Design the piece that holds a robot's chest covers together on top of each shoulder and steadies them on the frame. Dimensions run from the middle plane, the side seam and the floor.

A steel upright stands on each side with its inner face 213 mm out. From it an M4 screw points inward to 201 out, at height 1,241 on the seam, and carries a rubber bush 10 across and 12 long. The front cover, with this piece already in it, slides in between the uprights from the front; then the screw goes in. The covers' inner face lies at about 1,255 there. The rear cover is taken off for service by an M4 screw from above, 202 out and 14 behind the seam.

Pushes reach 60 N, and the covers should not rattle. 200 a year, left and right alike if possible.

The top has to match the curve of the formed covers, and the numbers are small, so this is a PA12 powder print. It is 52 mm long and straddles the seam: the front half is bonded under the front cover with a 0.1 mm glue line, and the rear half takes the rear cover's screw.

Its outer end stops at 211 mm, 2 mm short of the upright, and both corners there are chamfered by 4 mm so that the chest finds its way in. A 10.1 mm bore, 12 mm deep, holds the rubber bush, which takes up small errors and keeps the joint quiet. The block reaches down to 1,230 mm, which leaves 6 mm of nylon under the bore. Holes of 5 mm for M4 inserts lie both before and behind the seam, so turning the block round makes it the other side's.

The part in build123d (millimetres):

```python
"""Shoulder block."""

import functools
import math
from bisect import bisect
from itertools import accumulate
from build123d import *

WALL = 3
WALLS = {"base": 3.5, "body": WALL, "chest": WALL}
DRAFT = 3
GROOVE_WIDTH, GROOVE_ROOT = 36, 8
CREST_Z, CREST_FALL = 1260, 5.5  # the shoulders fall away from their seam, for draft
SKIN_ROWS = {
    "base": [(20, 383, 331, 331, 2.1, 0, 0), (50, 393, 341, 341, 2.1, 0, 0), (85, 396, 343, 343, 2.1, 0, 0), (122, 386, 336, 336, 2.1, 0, 0), (155, 365, 310, 314, 2.1, 0, 0),
             (190, 337, 254, 276, 2.2, 0, 0), (228, 299, 213, 240, 2.4, 0, 0), (270, 281, 181, 204, 2.7, 0, 0), (320, 277, 157, 174, 3.1, 0, 0), (370, 275, 153, 162, 3.3, 36, 0),
             (425, 272, 153, 158, 3.3, 44, 0), (470, 269, 153, 156, 3.3, 44, 0), (500, 266, 152, 154, 3.3, 44, 0), (515, 256, 144, 146, 3.3, 44, 0), (530, 238, 127, 129, 3.3, 44, 0)],
    "thighs": [(500, 240, 127, 129, 3.3, 45, 0), (525, 241, 129, 130, 3.3, 45, 0), (560, 252, 149, 143, 3.3, 48, 10), (602, 259, 157, 149, 3.2, 50, 32), (645, 256, 159, 151, 3, 44, 57),
               (677, 237, 153, 149, 2.8, 4, 80)],
    "hips": [(689, 240, 161, 155, 2.8, 0, 80), (735, 234, 167, 154, 2.7, 0, 68), (795, 215, 170, 151, 2.7, 0, 48), (855, 176, 162, 142, 2.9, 0, 26), (912, 155, 147, 132, 3.2, 0, 8),
             (975, 155, 144, 131, 3.6, 0, 0), (1035, 155, 144, 131, 3.9, 0, 0)],
    "chest": [(998, 153, 147, 134, 3.9, 0, 0), (1022, 163, 149, 136, 3.9, 0, 0), (1058, 184, 154, 138, 3.6, 0, 0), (1088, 210, 155, 140, 2.9, 0, 0), (1110, 244, 154, 140, 2.2, 0, 0),
              (1145, 266, 148, 140, 2.1, 0, 0), (1182, 283, 139, 137, 2.2, 0, 0), (1220, 270, 129, 130, 2.2, 0, 0), (1245, 254, 124, 124, 2.1, 0, 0), (1257, 240, 123, 123, 2, 0, 0),
              (1260, 190, 122, 122, 2, 0, 0), (1261, 150, 122, 122, 2, 0, 0), (1262, 124, 122, 122, 2, 0, 0), (1284, 121, 122, 122, 2, 0, 0), (1303, 121, 122, 122, 2, 0, 0)],
}
SKIN_STRETCHES = {"base": ["base"], "body": ["thighs", "hips"], "chest": ["chest"]}  # a V-shaped crease lies between thighs and hips
SKIN_TURNS = [-4, 0, 6, 13, 21, 29, 37, 45, 53, 60, 67, 73, 78, 82, 85, 87.5]
SKIN_TURNS = [*SKIN_TURNS, 90, *(180 - turn for turn in SKIN_TURNS[::-1])]
SKIN_STEPS = {"base": 40, "thighs": 14, "hips": 20, "chest": 54}
GLUE_LINE = 0.1
SEAM_BLOCK_HALF, SEAM_SCREW_Y = 26, 14
ANCHOR_X, ANCHOR_LEAD_IN, ANCHOR_BUSH = 211, 4, (4, 10, 12)  # the chest passes between the uprights with 2 mm a side, and hangs there on pegs in rubber bushes
SEAM_BLOCKS = {"Heel block": ("base", "base", 72, 338, 400, 40, 82), "Knee block": ("base", "base", 450, 252, 300, 438, 462), "Thigh block": ("body", "thighs", 585, 236, 300, 596, 620),
               "Waist block": ("body", "hips", 985, 138, 200, 973, 997), "Rib block": ("chest", "chest", 1045, 154, 220, 1034, 1060), "Shoulder block": ("chest", "chest", 1259, 172, ANCHOR_X, 1230, 1270)}
ENDS = {"front": -1, "rear": 1}
INSERT_LENGTH = {4: 8, 5: 10}
ANCHOR_Z = 1241
CUT = Mode.SUBTRACT


def slab(x0, x1, y0, y1, z0, z1, mode=Mode.ADD):
    """A box between these faces."""
    with Locations((x0, y0, z0)):
        Box(x1 - x0, y1 - y0, z1 - z0, align=Align.MIN, mode=mode)


def rods(places, d, z0, z1, mode=Mode.ADD):
    """A cylinder from z0 to z1 at each place."""
    with Locations(*places):
        with Locations((0, 0, (z0 + z1) / 2)):
            Cylinder(d / 2, z1 - z0, mode=mode)


def sideways(hand, z, x=0):
    """The place on a lateral axis at height z, x from the middle: its z points outward and its x up."""
    return Plane((hand * x, 0, z), x_dir=(0, 0, 1), z_dir=(hand, 0, 0)).location


def blend(rows, u):
    """The row at u (0 to 1) on the fair curve that the guide rows steer."""
    beyond = lambda a, b: [2 * p - q for p, q in zip(a, b)]
    guides = [beyond(rows[0], rows[1]), *rows, beyond(rows[-1], rows[-2])]
    k = min(max(int(u * (len(rows) - 1)), 0), len(rows) - 2)
    t = u * (len(rows) - 1) - k
    weights = ((1 - t) ** 3, 3 * t**3 - 6 * t * t + 4, 3 * t * (1 + t - t * t) + 1, t**3)
    return [sum(w * v for w, v in zip(weights, column)) / 6 for column in zip(*guides[k : k + 4])]


def stations(rows, count, columns=3):
    """Values of u at even steps along the outline."""
    fine = [blend(rows, k / 2000)[:columns] for k in range(2001)]
    run = [0, *accumulate(math.dist(a, b) for a, b in zip(fine, fine[1:]))]
    return [0, *(bisect(run, run[-1] * k / count) / 2000 for k in range(1, count)), 1]


def solve(rising, goal, low, high):
    for _ in range(40):
        low, high = ((low + high) / 2, high) if rising((low + high) / 2) < goal else (low, (low + high) / 2)
    return low


def oval(turn, fullness):
    """A point of the unit oval: fullness 2 is a circle, 4 a cushion."""
    c, s = math.cos(math.radians(turn)), math.sin(math.radians(turn))
    reach = (abs(c) ** fullness + abs(s) ** fullness) ** (-1 / fullness)
    return reach * c, reach * s


def normal_of(surface, u, turn):
    return (surface(u, turn + 0.1) - surface(u, turn - 0.1)).cross(surface(u + 0.001, turn) - surface(u - 0.001, turn)).normalized()


def skin_surface(stretch, side):
    """The front (side -1) or rear (side 1) half of base, thighs, hips or chest."""

    def surface(u, turn):
        z, half, front, back, fullness, groove, rise = blend(SKIN_ROWS[stretch], u)
        depth, (across, out) = front if side < 0 else back, oval(turn, fullness)
        x = side * (half - math.tan(math.radians(DRAFT)) * depth * out * (1 - out)) * across
        aside = math.hypot(x, GROOVE_ROOT) - GROOVE_ROOT
        valley = groove * math.exp(-aside / GROOVE_WIDTH) * (side < 0)
        fall = CREST_FALL * out * math.exp(-(((z - CREST_Z) / 14) ** 2))
        return Vector(x, side * (depth - valley) * out, z - fall + rise * aside / (half - GROOVE_ROOT))

    return surface


def sewn(stretches):
    """The solid that lofts through these runs of sections enclose; the first and the last section are flat."""
    sides = [face for sections in stretches for face in Shell.make_loft(sections).faces()]
    return Solid(Shell([*sides, Face(stretches[0][0]), Face(stretches[-1][-1])]))


def mitre(side, edge, turn, out):
    """How the wall's thickness runs at the lower (0) or upper (1) edge of the ledge between thighs and hips."""
    ledge = lambda u, turn: skin_surface("thighs", side)(1, turn) * (1 - u) + skin_surface("hips", side)(0, turn) * u
    other = normal_of(ledge, edge, turn)
    return (out + other) / (1 + out.dot(other))


@functools.cache
def skin(name, side, inset=0):
    """Half of base, body or chest as a solid, inset from its outer face."""
    stretches = []
    for stretch in SKIN_STRETCHES[name]:
        surface, sections = skin_surface(stretch, side), []
        for u in stations(SKIN_ROWS[stretch], SKIN_STEPS[stretch]):
            points = [surface(u, turn) - normal_of(surface, u, turn) * inset for turn in SKIN_TURNS]
            if u in (0, 1) and blend(SKIN_ROWS[stretch], u)[6] > 1:
                points = [surface(u, turn) - mitre(side, 1 - u, turn, normal_of(surface, u, turn)) * inset for turn in SKIN_TURNS]
            elif u in (0, 1):
                points = [Vector(p.X, p.Y, points[0].Z) for p in points]
            sections.append(Wire([Edge.make_spline(points, parameters=SKIN_TURNS), Edge.make_line(points[-1], points[0])]))
        stretches += [[stretches[-1][-1], sections[0]], sections] if stretches else [sections]
    return sewn(stretches)


@functools.cache
def on_skin(stretch, side, z, x=None, y=None, hand=1):
    """The plane that touches the outer face in the row at height z, and at x, or at y on the flank of that hand."""
    surface = skin_surface(stretch, side)
    u = solve(lambda u: blend(SKIN_ROWS[stretch], u)[0], z, 0, 1)
    if x is None:
        turn = solve(lambda turn: abs(surface(u, turn).Y), abs(y), 0, 60)
        turn = turn if hand == side else 180 - turn
    else:
        turn = solve(lambda turn: -side * surface(u, turn).X, -side * x, 0, 180)
    out = normal_of(surface, u, turn)
    return Plane(surface(u, turn), x_dir=Vector(0, 0, 1).cross(out), z_dir=out)


def seam_screw(block, hand):
    return on_skin(SEAM_BLOCKS[block][1], 1, SEAM_BLOCKS[block][2], y=SEAM_SCREW_Y, hand=hand).location


def glue_face(shell):
    return skin(shell, -1, WALLS[shell] + GLUE_LINE)


def insert_holes(places, size):
    rods(places, size + 1, -INSERT_LENGTH[size] - 2, 2, CUT)


def seam_insert(block, hand):
    return seam_screw(block, hand) * Pos(0, 0, -WALLS[SEAM_BLOCKS[block][0]] - 2 * GLUE_LINE)


def seam_block(name):
    """One half is bonded to the front shell; the rear shell is screwed to the other. It fits either flank."""
    shell, _, _, x0, x1, z0, z1 = SEAM_BLOCKS[name]
    with BuildPart() as block:
        slab(x0, x1, -SEAM_BLOCK_HALF, 0, z0, z1)
        add(glue_face(shell), mode=Mode.INTERSECT)
        mirror(about=Plane.XZ)
        insert_holes([seam_insert(name, 1), Rot(0, 0, 180) * seam_insert(name, -1)], 4)
    return block.part


with BuildPart() as block:
    add(seam_block("Shoulder block"))
    with BuildSketch(Plane.XY.offset(ANCHOR_Z)):
        with Locations(*((ANCHOR_X, way * SEAM_BLOCK_HALF) for way in ENDS.values())):
            RegularPolygon(ANCHOR_LEAD_IN, 4)
    extrude(amount=30, both=True, mode=CUT)
    rods([sideways(1, ANCHOR_Z, ANCHOR_X)], ANCHOR_BUSH[1] + GLUE_LINE, -ANCHOR_BUSH[2], 0, CUT)

result = block.part
```
